Needed: 1,000,000 rivets a year, two for each oven door hinge. They join a pair of link plates; one is also the crank pin on which the door's arm turns.
- The plates are 2.5 mm thick with 4 mm holes, and lie equally to each side of the arm's middle plane.
- The arm is 3 mm thick with a 6 mm hole. It must turn freely between the plates after riveting, with about 0.4 mm of side play.
- The arm pulls with 2.2 kN, half to each plate.
- Plates and rivet pass through a slot 10.4 mm wide, centred on the arm.
- 20,000 swings, greased, at up to 130 °C.

Free turning and tight plates pull against each other, so the rivet has a collar. It is 5.8 mm across and 3.4 mm long. The plates are riveted hard against its ends, and the 3 mm arm turns on it with 0.4 mm to spare.

Tails of 3.8 mm pass through the plates. At the collar's shoulder each bends at 1100 × 1.25 / 5.4 = about 255 MPa. Boron steel 23MnB4 carries that in its as-headed state and can still be riveted, so there is no hardening step. The collar is upset in the middle by cold heading, and the piece is then tumbled and zinc plated.

Both heads are 5.5 mm across but only 0.7 mm high. Over the heads the joint measures 9.8 mm, which leaves 0.3 mm a side in the slot. The rivet is symmetrical, so it can go in either way round.

The part in OpenSCAD (millimetres):

```openscad
// Link rivet.

$fn = 96;

PLAY = 0.2;
ARM_T = 3;
CRANK_D = 6;
LINK_T = 2.5;
LINK_D = 4;
LINK_GAP = ARM_T + 0.4; // set by the rivets' collars; the thickest arm still turns on the shortest collar
LINK_RIVET_SHANK = [[LINK_D - PLAY, LINK_T], [CRANK_D - PLAY, LINK_GAP], [LINK_D - PLAY, LINK_T]];
LINK_HEAD = [5.5, 0.7];
HEAD_R = 0.5;

// The outline of a round piece of [diameter, length] steps, from z = top downward.
function stepped(steps, top) = [
    for (i = 0, z = top; i < len(steps); z = z - steps[i][1], i = i + 1)
        each [[steps[i][0] / 2, z], [steps[i][0] / 2, z - steps[i][1]]]
];

// An arc of radius HEAD_R about [x, z], through the given angles.
function arc(x, z, angles) = [
    for (a = angles) [x + HEAD_R * cos(a), z + HEAD_R * sin(a)]
];

head = LINK_HEAD;
shank = LINK_RIVET_SHANK;
set_head = LINK_HEAD;

half = (shank[0][1] + shank[1][1] + shank[2][1]) / 2;

rotate_extrude()
    polygon([
        [0, half + head[1]],
        each arc(head[0] / 2 - HEAD_R, half + head[1] - HEAD_R, [90:-5:0]),
        [head[0] / 2, half],
        each stepped(shank, half),
        [set_head[0] / 2, -half],
        each arc(set_head[0] / 2 - HEAD_R, -half - set_head[1] + HEAD_R, [0:-5:-90]),
        [0, -half - set_head[1]]
    ]);
```
